- The clear body of a two-lead phototransistor that steers a robot by room light. It must gather visible light from a wide forward angle and seal the chip.
- Datum: centre of the flat base, z towards the light.
- Two 0.5 mm leads enter the base at y = ±1.27 mm. Each ends in an anvil of 0.9 × 0.54 × 0.4 mm (x, y, z), centred at z = 0.6.
- The chip and its pad are 0.8 mm wide and lie on the +y anvil, from z = 0.8 to 1.05 and from y = −0.4 to +1.27.
- The +y lead is the collector; a builder must be able to tell it by the body.
- Loads: lead bending and hand soldering. Indoors.
- 40,000 a year.

Clear epoxy, cast round the leads and chip, makes lens, seal and lead anchor in one step. The anvils key the leads against being pulled out.

The barrel is 2.9 mm across and 3.8 mm high, with its top rounded at 1.35 mm into a dome. Such a dome focuses about 3 × 1.35 = 4 mm below its top. The chip lies 2.75 mm below, short of the focus, so the lens gathers light without narrowing the view to a beam.

The leads' outer sides reach 1.52 mm from the axis and would break out of the 1.45 mm barrel radius. A rim 3.8 mm across and 0.9 mm high covers them and the anvils, and a short cone blends it into the barrel.

A flat on the rim, 1.65 mm from the axis, marks the collector. It leaves 0.11 mm of epoxy over the anvil, the thinnest place in the body.

The model, in CadQuery:

```python
"""Light sensor."""

import cadquery as cq

LENS_D, LENS_RIM_H, LENS_BLEND, LENS_WIRE, LENS_PITCH = 2.9, 0.9, 0.6, 0.5, 2.54
LENS_CAST, LENS_ANVIL = 0.6, (0.9, 0.54, 0.4)  # each lead ends in an anvil, this far inside the lens
SENSOR_H = 3.8
SENSOR_RIM_D, SENSOR_FLAT = 3.8, 1.65  # the rim's flat marks the collector
CHIP_W, CHIP_T = 0.8, 0.25


def lens(height, rim_d):
    """Epoxy, cast over the ends of its two leads."""
    dome_r = LENS_D / 2 - 0.1
    body = (
        cq.Workplane("XZ")
        .lineTo(rim_d / 2, 0)
        .lineTo(rim_d / 2, LENS_RIM_H)
        .lineTo(LENS_D / 2, LENS_RIM_H + LENS_BLEND)
        .lineTo(LENS_D / 2, height - dome_r)
        .tangentArcPoint((LENS_D / 2 - dome_r, height), relative=False)
        .lineTo(0, height)
        .close()
        .revolve(360, (0, 0, 0), (0, 1, 0))
    )
    leads = [(0, -LENS_PITCH / 2), (0, LENS_PITCH / 2)]
    wires = cq.Workplane("XY").pushPoints(leads).circle(LENS_WIRE / 2).extrude(LENS_CAST)
    anvils = cq.Workplane("XY").workplane(offset=LENS_CAST).pushPoints(leads).box(*LENS_ANVIL)
    return body.cut(wires).cut(anvils)


def make_sensor_chip():
    """The die and its pad, on the anvil of the collector at +y."""
    return (
        cq.Workplane("XY")
        .box(CHIP_W, (CHIP_W + LENS_PITCH) / 2, CHIP_T, centered=(True, False, False))
        .translate((0, -CHIP_W / 2, LENS_CAST + LENS_ANVIL[2] / 2))
    )


flat = (
    cq.Workplane("XY")
    .box(SENSOR_RIM_D, SENSOR_RIM_D, SENSOR_H, centered=(True, False, False))
    .translate((0, SENSOR_FLAT, 0))
)

result = lens(SENSOR_H, SENSOR_RIM_D).cut(flat).cut(make_sensor_chip())
```
